Design the wheel that takes the drive from an actuator's motor, at up to 1,920 rpm, and hands it to a steel pinion on the same axis.

The motor's pinion has 12 teeth, module 0.5, 20°, shift +0.3, and lies 11.75 mm away. The reduction is 35:12. The steel pinion is finished: 11 teeth of module 0.6, 20°, shift +0.45, shortened to 8.22 mm over the tips, 13 mm long, with a groove 5.4 mm in diameter from 3.5 to 4.5 mm from its rear end. Its front part must stay free, because another wheel meshes there from 9.8 mm onward. The motor's pinion covers −0.5 to 8.5 mm from that same rear end. A neighbouring gear limits the radius to 9.8 mm.

The motor gives 45 mN m at rated load and 157 mN m at stall. This is the fastest mesh in the box, so it should be quiet. Some grease, −10 to 50 °C outside, 30,000 a year.

Quiet running and a small load point to acetal. The tooth force is 45 / 3 = 15 N. With an 8 mm face the teeth carry 15 / (8 x 0.5 x 0.35) = 11 MPa, and 37 MPa at stall.

The wheel has 35 teeth with −0.3 shift and a tip radius of 9.1 mm, inside the 9.8 mm allowed. Its 8 mm face stays within the motor pinion's length and clear of the next wheel.

It is moulded over the end of the steel pinion. The pinion's own teeth act as splines, and plastic that flows into the groove keeps the wheel from sliding off, so there is no press fit to creep loose.

A ring-shaped recess from radius 5.2 to 6.6 mm leaves a 2.4 mm web. The walls beside it, over the pinion's tips and under the tooth roots, are then about 1.1 and 1.4 mm. Without it, nearly 4 mm of solid plastic would shrink unevenly and spoil the teeth.

The model, in CadQuery:

```python
"""First wheel. Moulded over the end of the first pinion, whose teeth key it and whose groove keeps it on."""

from math import acos, cos, degrees, pi, radians, sin, tan
import cadquery as cq

FIRST_WHEEL = (0.5, 35, -0.3)
FIRST_PINION = (0.6, 11, 0.45, 0.1)
PRESSURE_ANGLE, TOOTH_THINNING = 20, 0.05
FIRST_WHEEL_W = 8
KEY_GROOVE_D, KEY_GROOVE, WHEEL_RECESS_R, WHEEL_WEB = 5.4, (3.5, 4.5), (5.2, 6.6), 2.4


def polar(radius, angle):
    return radius * cos(radians(angle)), radius * sin(radians(angle))


def tip_radius(module, teeth, shift, topping=0):
    return module * (teeth / 2 + 1 + shift - topping)


def gear(start, end, module, teeth, shift, topping=0):
    """Involute teeth with rounded roots, from height start to height end; the first tooth points along x."""
    angle, pitch = radians(PRESSURE_ANGLE), module * teeth / 2
    base, tip, root = pitch * cos(angle), tip_radius(module, teeth, shift, topping), pitch - module * (1.25 - shift)
    foot, thickness = root + module / 4, module * (pi / 2 + 2 * shift * tan(angle)) - TOOTH_THINNING

    def half(r):
        roll = acos(min(base / r, 1))
        return degrees(thickness / (2 * pitch) + tan(angle) - angle - tan(roll) + roll)

    step = 360 / teeth
    radii = [base + (tip - base) * (k / 4) ** 1.5 for k in range(5)]
    outline = cq.Workplane("XY", origin=(0, 0, start)).moveTo(*polar(foot, -half(foot)))
    for k in range(teeth):
        middle = k * step
        rising = [polar(r, middle - half(r)) for r in radii]
        falling = [polar(r, middle + half(r)) for r in reversed(radii)]
        outline = (
            outline.lineTo(*rising[0])
            .spline(rising[1:], includeCurrent=True)
            .threePointArc(polar(tip, middle), falling[0])
            .spline(falling[1:], includeCurrent=True)
            .lineTo(*polar(foot, middle + half(foot)))
            .threePointArc(polar(root, middle + step / 2), polar(foot, middle + step - half(foot)))
        )
    return outline.close().extrude(end - start)


def wheel_recess():
    """Keeps the walls of the first wheel even."""
    inner, outer = WHEEL_RECESS_R
    return (
        cq.Workplane("XZ")
        .polyline([(inner, FIRST_WHEEL_W), (inner + 0.1, WHEEL_WEB), (outer - 0.1, WHEEL_WEB), (outer, FIRST_WHEEL_W)])
        .close()
        .revolve(360, (0, 0, 0), (0, 1, 0))
        .faces("<Z")
        .edges("%CIRCLE")
        .fillet(0.5)
    )


wheel = gear(0, FIRST_WHEEL_W, *FIRST_WHEEL)
for start, end in ((0, KEY_GROOVE[0]), (KEY_GROOVE[1], FIRST_WHEEL_W)):
    wheel = wheel.cut(gear(start, end, *FIRST_PINION))
groove = (
    cq.Workplane("XY", origin=(0, 0, KEY_GROOVE[0]))
    .circle(KEY_GROOVE_D / 2)
    .extrude(KEY_GROOVE[1] - KEY_GROOVE[0])
)
wheel = wheel.cut(groove).cut(wheel_recess())

result = wheel
```
